A gimbal camera turns on a motor at one side and on this part at the other. Along the tilt axis from the camera's middle, the camera's side wall lies from 19 to 21 mm and has a 19 mm hole, the yoke's cheek begins at 22, and a 688 bearing (8 x 16 x 5 mm, inner ring 10.6 mm outside) sits from 24 to 29. The camera's leads must pass along the axis with their plugs, up to 5.0 x 2.3 mm, through a nylon bush that is made for a 6.5 mm hole, leaves 5.8 mm free and keeps them off the metal; a hard landing loads the part with at most 45 N, and 3,000 are needed a year.

Running true matters most: if journal and plug were out of line, the bearing would fight the motor on the far side. All its diameters are therefore turned in one chucking, from 6061 bar.

The plug is 19.05 mm for a press fit in the 19 mm hole, and a thin flange seats it on the camera's side. The flange is only 0.6 mm thick, which leaves 0.4 mm to the cheek. A 10 mm neck then reaches out to the bearing and touches its inner ring only.

A 6.5 mm bore takes the bush and lets the plugs through: they are 5.5 mm across their corners, and the bush leaves 5.8 mm. The bore leaves the 8 mm journal a wall of 0.75 mm, which looks thin but is enough: 45 N acting 2.5 mm from the neck, over a section modulus of 28 mm³, gives 4 MPa. The part is left bare, since a coating would upset both fits.

The model, in FreeCAD:

```python
"""Trunnion. Hollow for the camera's lead; it plugs the hole through which the pitch motor's screws are driven"""

import FreeCAD as App
import Part
from FreeCAD import Vector

GM_BORE = 6.5
CAMERA = (42, 48)
CAMERA_SIDE = 2
TRUNNION_PLUG_D = 19
TRUNNION_BORE = GM_BORE
IDLER = (8, 16, 5)
IDLER_X = 24


def half_section(points):
    """The section of a turned piece, from (radius, length) corners."""
    corners = [Vector(r, 0, along) for r, along in points]
    return Part.Face(Part.makePolygon(corners + corners[:1]))


TRUNNION_END, TRUNNION_FOOT = IDLER_X + IDLER[2], CAMERA[0] / 2 - CAMERA_SIDE
TRUNNION_OUTSIDE = [(IDLER[0] / 2 - 0.3, TRUNNION_END), (IDLER[0] / 2 + 0.004, TRUNNION_END - 0.3), (IDLER[0] / 2 + 0.004, IDLER_X), (IDLER[0] / 2 + 1, IDLER_X), (IDLER[0] / 2 + 1, CAMERA[0] / 2 + 0.6),
                    (TRUNNION_PLUG_D / 2 + 1, CAMERA[0] / 2 + 0.6), (TRUNNION_PLUG_D / 2 + 1, CAMERA[0] / 2),
                    (TRUNNION_PLUG_D / 2 + 0.025, CAMERA[0] / 2), (TRUNNION_PLUG_D / 2 + 0.025, TRUNNION_FOOT + 0.3), (TRUNNION_PLUG_D / 2 - 0.2, TRUNNION_FOOT)]

section = half_section([(TRUNNION_BORE / 2, TRUNNION_END), *TRUNNION_OUTSIDE, (TRUNNION_BORE / 2, TRUNNION_FOOT)])
trunnion = section.revolve(Vector(0, 0, 0), Vector(0, 0, 1), 360)

result = trunnion
Part.show(result)
```
